The controller of a 40 W mains converter takes its supply, about 17 V at 50 mA, from a small winding on the power transformer, whose 7-turn secondary gives 12 V after a diode that drops about 0.6 V. This winding lies on tape 20.6 mm in diameter, between margin bands 14 mm apart, and a last 0.15 mm of tape covers it; the former's flanges are 21.8 mm across and the core's window 22.7 mm. Its ends pass one flange through 1.1 mm slots at 3.6 and 6 mm to one side of the centre line, and reach 1 mm pins at 7.62 and 12.7 mm on that side, in a row 12.7 mm from the coil's middle; 100,000 are wound a year.

Turns follow from the voltage. The secondary gives 12.6 V over 7 turns, so 10 turns give 18 V, or about 17 V after this winding's own diode. Nine turns would leave about 15.5 V.

Heat does not set the wire size. Two copper strands of 0.2 mm have 0.063 mm², and 50 mA loads them to only 0.8 A/mm². Depth sets it: the winding goes out and back in two layers, or 0.4 mm of wire. With 0.315 mm wire the layers and the last tape would stand 0.18 mm proud of the flanges.

Going out and back brings both ends to the flange where the pins are. The ten turns are spread over the full 14 mm instead of bunched, so that they couple evenly with the windings below. It is wound on the spindle, and each lead, about 0.35 mm thick, runs through its own slot and is wrapped and soldered on its pin.

The part in FreeCAD (millimetres):

```python
"""Auxiliary winding."""

import math
import FreeCAD as App
import Part
from FreeCAD import Vector

PLAY = 0.2
GRID = 2.54
AXIS_H = 13
BOBBIN_TUBE = 12.6
BOBBIN_L = 21
FLANGE = 1.2
BOBBIN_FOOT = 2.4
ROW_PINS = 6
PIN_D = 1
WRAP_H = 1.6
PRIMARY_ROW, PRIMARY_PITCH = -5 * GRID, 2 * GRID
SECONDARY_ROW, SECONDARY_PITCH = 6.5 * GRID, 1.5 * GRID  # its bare ends lie 8 from the mains windings
WINDING_L, TAPE, TAPE_W = 14, 0.15, BOBBIN_L - 2 * (FLANGE + PLAY)
SLOT_PITCH = 2.4
SECONDARY_WIRE = 0.8
LAYER_T = (BOBBIN_TUBE / 2, 0.75, TAPE, 2.05, TAPE, 0.75, TAPE, 0.45, TAPE)
LAYER_R = [sum(LAYER_T[:n + 1]) for n in range(len(LAYER_T))]


def row(count, pitch, centre=0):
    return [centre + (n - (count - 1) / 2) * pitch for n in range(count)]


BOBBIN_PINS = [(y, z) for z, pitch in ((PRIMARY_ROW, PRIMARY_PITCH), (SECONDARY_ROW, SECONDARY_PITCH)) for y in row(ROW_PINS, -pitch)]
SLOT_Y = 2 * row(ROW_PINS, -SLOT_PITCH)  # one for each pin
WINDINGS = {0: (0.65, (0, 1)), 2: (1, range(6, 12)), 4: (0.65, (2, 3)), 6: (0.35, (4, 5))}  # layer: its leads' diameter, its pins


def layer(n, width):
    """The room that the n-th layer fills on the bobbin."""
    base = Vector(0, 0, -width / 2)
    return Part.makeCylinder(LAYER_R[n + 1], width, base).cut(Part.makeCylinder(LAYER_R[n], width, base))


def rounded_path(points, radius):
    """A wire through the points, with its square corners rounded."""
    edges, start = [], points[0]
    for before, corner, after in zip(points, points[1:], points[2:]):
        come = (corner - before).normalize()
        go = (after - corner).normalize()
        bend = corner - come * radius
        middle = corner + (go - come) * (radius * (1 - math.sqrt(0.5)))
        end = corner + go * radius
        edges.append(Part.LineSegment(start, bend).toShape())
        edges.append(Part.Arc(bend, middle, end).toShape())
        start = end
    edges.append(Part.LineSegment(start, points[-1]).toShape())
    return Part.Wire(edges)


n = 6

(lead, pins), radius, low = WINDINGS[n], (LAYER_R[n] + LAYER_R[n + 1]) / 2, BOBBIN_FOOT - PLAY - WRAP_H / 2 - AXIS_H
coil = layer(n, WINDING_L)
for pin in pins:
    y, side = SLOT_Y[pin], math.copysign(1, BOBBIN_PINS[pin][1])
    x, drop, wrap = -math.sqrt(radius ** 2 - y ** 2), side * (TAPE_W + FLANGE) / 2, Vector(low, *BOBBIN_PINS[pin])
    points = [Vector(x, y, side * (WINDING_L / 2 - 1)), Vector(x, y, drop), Vector(low, y, drop), wrap]
    way = rounded_path(points, 0.8 * lead)
    profile = Part.Wire([Part.makeCircle(lead / 2, points[0], Vector(0, 0, side))])
    wire = way.makePipeShell([profile], True, False)

    base = wrap - Vector(WRAP_H / 2, 0, 0)
    turns = Part.makeCylinder(PIN_D / 2 + min(lead, SECONDARY_WIRE), WRAP_H, base, Vector(1, 0, 0))
    hole = Part.makeCylinder(PIN_D / 2 + 0.02, WRAP_H, base, Vector(1, 0, 0))
    coil = coil.fuse(wire).fuse(turns).cut(hole)

result = coil.removeSplitter()
Part.show(result)
```
